- Function: the frame of a screw clamp for flexible 10 mm² cable, 5.1 mm across. An M4 screw, held in this part, drives a pressure plate down on the cable, and the cable on a copper bar. The part takes the reaction.
- Through it, front to back, run the bar (5.4 x 1.2 mm) and the pressure plate (5.4 x 0.8 mm). With the clamp open, 7 mm must be free between them.
- It sits in a plastic pocket 12.4 mm front to back and 9.2 mm across. From the pocket's ceiling to the plug it stands on is 15 mm. The pocket must keep it from turning.
- Tightening torque is 1.2 N·m, and the screw is retightened in service.
- Dry cabinet air at 40 °C.
- Five per transformer, so 7,500 a year.

The clamp's whole force runs round this part as a closed ring: 1.2 N·m / (0.2 × 0.004 m) = 1,500 N. Cut from solid bar, the ring has no seam that could open. Free-cutting steel suits the work, which is sawing, broaching the window and tapping; zinc plating follows.

The block is 12 x 9 x 15 mm, a close fit in its pocket, so it can't turn with the screw.

- **Window 5.6 x 9.1 mm:** 0.2 mm wider than bar and plate. Its height is 1.2 + 7 + 0.8 mm, and 0.1 mm of play.
- **Roof 4 mm:** one thread diameter, or more than five turns of M4.
- **Sides 1.7 mm:** 1,500 N / (2 × 1.7 × 12 mm²) = 37 MPa.
- **Floor 1.9 mm:** the weakest place. With the force spread over the window's width, it bends at 1,500 N × 5.6 mm / 8 / 7.2 mm³ = 146 MPa, well under the steel's yield.

The part in CadQuery (millimetres):

```python
"""Large cage."""

import cadquery as cq

LARGE = dict(cage=(12, 9, 15), roof=4, width=5.4, plate=0.8, thread=4, travel=7)
BAR_T = 1.2
PLAY = 0.1


def window(t):
    """Width and height of a cage's window: bar, conductor and pressure plate."""
    return t["width"] + 2 * PLAY, BAR_T + t["travel"] + t["plate"] + PLAY


t = LARGE

length, width, height = t["cage"]
window_width, window_height = window(t)

opening = (
    cq.Workplane("XY", origin=(0, 0, height / 2 - t["roof"] - window_height))
    .box(length, window_width, window_height, centered=(True, True, False))
)

clamp = (
    cq.Workplane("XY")
    .box(length, width, height)
    .cut(opening)
    .faces(">Z")
    .workplane(origin=(0, 0, height / 2))
    .hole(t["thread"], t["roof"])
)

result = clamp
```
